- Needed: a closure between a swivelling caster and the equipment bay of a robot cart, to keep dirt and fingers out. 1200 a year.
- Datum: x from the cart's middle, y from mid-length, z from the floor.
- The frame's side plate has its inner face at x 305. An arch is cut in it from y 490 to 730, up to z 150.
- The floor plate's edge runs at x 262 from y 540 on, and slants out from there to x 326 at y 490. Its upper face is at z 45. A bulkhead's inner face stands at y 724.
- The caster turns about x 405, y 610 and sweeps a radius of 136 mm. Its wheels reach z 125, and 16 mm more when the suspension moves.
- Inside the bay an equipment panel ends at x 256.
- It carries no load beyond knocks from debris. It is welded into a steel frame that is coated afterwards.

Between the caster's sweep at x 269 and the panel at x 256 there are only 13 mm, so the closure must be thin. I use 2 mm S355 sheet, which welds to the frame and takes the same powder coat.

The shape is a shallow pan open below and toward the caster: a back wall, two end walls and a roof. It is 45 mm deep and 240 mm long. The wheel-side face of its back wall stands at x 262, 7 mm from the sweep and 4 mm from the panel on the other side. The roof's top is at z 156, so its underside clears the raised wheel by 13 mm.

One laser-cut blank gives all four walls, since both ends and the roof fold from the back wall. The blank is relieved at the two upper corners so that the folds don't collide. If the relief ran on along the whole depth, with the roof 6 mm short of each end and the end walls 4 mm below its underside, it would leave a slot 5.7 mm wide and about 43 mm long at each end, too small for a finger but open to dirt. So the relief ends with the bends, 4 mm from the back: from there on the roof reaches the full length and the end walls rise to its underside. What remains is a seam 41 mm long at each end and a notch with a 4 mm square opening at each corner. I have these welded shut from the wheel side before the pan goes into the frame, so that its end stays flat against the bulkhead.

The model, in build123d:

```python
"""Wheel well. A pan behind the arch of a side plate, or web, whose inner face lies on x = 0.

y = 0 is the pan's middle, at y 604 on the cart; z is the height above the floor."""

from build123d import *

WEB_X, BELLY_TOP = 305, 45  # inner face of each web
BELLY_NARROW = 262
WELL_T, WELL_L, WELL_TOP = 2, 240, 156  # the pan's sheet thickness, length and top

deep, relief = WEB_X - BELLY_NARROW + WELL_T, 3 * WELL_T
with BuildPart() as pan:
    with BuildSketch(Plane.XY.offset(BELLY_TOP)):  # back and end walls
        RectangleRounded(2 * deep, WELL_L, 2 * WELL_T)
        RectangleRounded(2 * (deep - WELL_T), WELL_L - 2 * WELL_T, WELL_T, mode=Mode.SUBTRACT)
    extrude(amount=WELL_TOP - relief - BELLY_TOP)
    with BuildSketch(Plane.XZ):  # roof
        with Locations((0, WELL_TOP - relief)):
            RectangleRounded(2 * deep, 2 * relief, 2 * WELL_T)
            RectangleRounded(2 * (deep - WELL_T), 2 * (relief - WELL_T), WELL_T, mode=Mode.SUBTRACT)
            Rectangle(2 * deep, relief, align=(Align.CENTER, Align.MAX), mode=Mode.SUBTRACT)
    extrude(amount=WELL_L / 2 - relief, both=True)
    with BuildSketch(Plane.YZ):  # beyond the bends, roof and end walls meet; the seams and the corner notches are welded shut
        with Locations((0, WELL_TOP)):
            Rectangle(WELL_L, relief, align=(Align.CENTER, Align.MAX))
        with Locations((0, WELL_TOP - WELL_T)):
            Rectangle(WELL_L - 2 * WELL_T, relief - WELL_T, align=(Align.CENTER, Align.MAX), mode=Mode.SUBTRACT)
    extrude(amount=deep - 2 * WELL_T, both=True)
    split(bisect_by=Plane.YZ, keep=Keep.BOTTOM)

result = pan.part
```
